An electrician must be able to open a transformer case alone with hand tools, by taking off a cover at the front or the rear (4,000 covers a year). From the floor, mid-width and the plane on which it lies, M6 threads in the case stand at x ±240 mm, z 95, 311 and 527 mm, and at x 0, z 95 mm; the side flanges leave 454 mm between them, and the lid's underside is at z 684.5 mm, with a skirt down to z 662 mm, 3.5 mm in front of the plane. The cover must leave an air outlet of at least 200 cm² under the lid, shed drips, keep a finger 12 mm thick and 80 mm long from live parts that reach z 456 mm and come within 20 mm of it, bear a 100 N lean, and offer a flat front for labels from z 342 to 552 mm.

One sheet has to guard live parts and still let the hot air out above it. The cover is therefore 1.5 mm DC01 steel, laser cut, bent once, spot-welded to a wire mesh and powder coated.

The flat face ends at z 556 mm. Above it an 88 mm baffle leans inward at 35° from the vertical, so a drop that lands on it runs out to the front. The baffle is 451 mm wide, to pass between the side flanges. Its edge, at z 629 mm, is 173 mm above the highest live part, beyond the finger's reach. The gap below the lid is 55 x 451 mm, about 250 cm².

By itself, that gap would let in a whole hand, which at about 190 mm is longer than the 173 mm down to live parts. In front of it there is therefore a welded wire mesh, 451 mm wide, of 2 mm wire at 12.7 mm pitch; thinner wire, held only at its foot, would fold under a finger. The uprights of the mesh run on below its lowest cross wire, and their last 8 mm are bent by 35° to lie on the foot of the baffle, where each is spot-welded; straight ends would meet the slope only in points. From this bend, at z 566 mm, the mesh stands upright just behind the plane on which the cover lies, up to z 655 mm, 7 mm short of the skirt's lower edge. Its 10.7 mm openings keep fingers out, as does the 9 mm left between mesh and skirt. The openings leave about 280 cm² free, so the gap below the lid still sets the outlet.

The three bottom holes are slots open at the lower edge. Their screws need only be loosened, and they hold the cover's 3.4 kg while the upper four are fitted. To clear the heads of these screws the cover is lifted 24 mm, which takes the mesh up behind the skirt, to z 679 mm. It must therefore go in top first, its lower edge held out in front of the heads until it is high enough to swing in and drop; it comes off in the reverse order. Holes and slots are 7.5 mm wide for M6, which allows for scatter in the bends of the case. Stiffness under the 100 N lean is to be tested, on the face and on the mesh.

The model, in OpenSCAD:

```openscad
// Cover. Front and rear alike; the bottom slots drop onto their screws. Origin: on the floor, under the inner face.

$fn = 96;
eps = 0.01;

PANEL_T = 1.5;  // sides, covers and lid; steel sheet is bent at an inside radius of its thickness
COVER_W = 502;
COVER_BOTTOM = 79;
COVER_SHOULDER = 556;
BAFFLE_W = 451;
BAFFLE_L = 88;
BAFFLE_ANGLE = 35;
MESH_WIRE = 2;  // the mesh keeps hands out of the air outlet
MESH_PITCH = 12.7;
MESH_COLUMNS = 36;
MESH_ROWS = 7;
MESH_TOP = 655;  // 7 short of the lid's skirt, so that the cover goes in under it
MESH_Y = 4;  // middle of the uprights, behind the inner face
MESH_FOOT = 8;  // length of each upright that lies on the baffle
MESH_WELD = 0.2;  // how far a wire sinks in at its welds
COVER_SCREW_X = 240;
COVER_SCREW_Z = 95;
COVER_SCREW_PITCH = 216;
COVER_HOLE = 7.5;  // in covers and lid: wide enough for the scatter of the bends
BOTH = [-1, 1];
COVER_SCREW_ZS = [for (row = [0:2]) COVER_SCREW_Z + row * COVER_SCREW_PITCH];
COVER_SCREWS = concat(
    [for (side = BOTH, z = COVER_SCREW_ZS) [side * COVER_SCREW_X, z]],
    [[0, COVER_SCREW_Z]]
);

// Middle of the baffle's free edge, as [y, z]
knee = COVER_SHOULDER + 1.5 * PANEL_T * tan(BAFFLE_ANGLE / 2);
baffle_end = [-PANEL_T / 2 + BAFFLE_L * sin(BAFFLE_ANGLE), knee + BAFFLE_L * cos(BAFFLE_ANGLE)];

// Where the uprights of the mesh bend to lie on the baffle, as [y, z]
mesh_bend = [
    MESH_Y,
    knee + (MESH_Y + PANEL_T / 2) / tan(BAFFLE_ANGLE)
        + ((PANEL_T + MESH_WIRE) / 2 - MESH_WELD) / sin(BAFFLE_ANGLE)
];

function bend_arc(r, from, to, steps = 12) = [
    for (i = [0:steps])
        let (a = from + (to - from) * i / steps)
        [PANEL_T + r * cos(a), COVER_SHOULDER + r * sin(a)]
];

// Section of the bend and the baffle, with a short foot inside the face
module baffle_section() {
    last = 180 - BAFFLE_ANGLE;
    across = PANEL_T / 2 * [cos(last), sin(last)];
    foot = COVER_SHOULDER - PANEL_T;
    polygon(concat(
        [[0, foot]],
        bend_arc(PANEL_T, 180, last),
        [baffle_end - across, baffle_end + across],
        bend_arc(2 * PANEL_T, last, 180),
        [[-PANEL_T, foot]]
    ));
}

module corner_cutter(r) {
    rotate([90, 0, 0])
        linear_extrude(PANEL_T + 2 * eps, center = true)
            difference() {
                square(r + eps);
                circle(r);
            }
}

module baffle() {
    difference() {
        rotate([90, 0, 90])
            linear_extrude(BAFFLE_W, center = true)
                baffle_section();
        translate([0, baffle_end[0], baffle_end[1]])
            rotate([-BAFFLE_ANGLE, 0, 0])
                for (side = [0, 1])
                    mirror([side, 0, 0])
                        translate([BAFFLE_W / 2 - PANEL_T, 0, -PANEL_T])
                            corner_cutter(PANEL_T);
    }
}

// Uprights with bent feet, and cross wires in front of them
module mesh() {
    $fn = 8;  // enough for thin wires
    for (column = [0:MESH_COLUMNS - 1])
        translate([(column - (MESH_COLUMNS - 1) / 2) * MESH_PITCH, mesh_bend[0], mesh_bend[1]]) {
            cylinder(d = MESH_WIRE, h = MESH_TOP - mesh_bend[1]);
            rotate([-BAFFLE_ANGLE, 0, 0])
                translate([0, 0, -MESH_FOOT])
                    cylinder(d = MESH_WIRE, h = MESH_FOOT + MESH_WIRE / 2);  // runs on into the upright
        }
    for (row = [0:MESH_ROWS - 1])
        translate([0, MESH_Y - MESH_WIRE + MESH_WELD, MESH_TOP - MESH_WIRE / 2 - row * MESH_PITCH])
            rotate([0, 90, 0])
                cylinder(d = MESH_WIRE, h = BAFFLE_W, center = true);
}

module cover_face() {
    difference() {
        translate([-COVER_W / 2, COVER_BOTTOM])
            offset(r = PANEL_T) offset(delta = -PANEL_T)
                square([COVER_W, COVER_SHOULDER - COVER_BOTTOM]);
        for (p = COVER_SCREWS) {
            translate(p)
                circle(d = COVER_HOLE);
            if (p[1] == COVER_SCREW_Z)
                translate([p[0] - COVER_HOLE / 2, COVER_BOTTOM - eps])
                    square([COVER_HOLE, COVER_SCREW_Z - COVER_BOTTOM + eps]);
        }
    }
}

module cover() {
    union() {
        baffle();
        mesh();
        rotate([90, 0, 0])
            linear_extrude(PANEL_T)
                cover_face();
    }
}

cover();
```
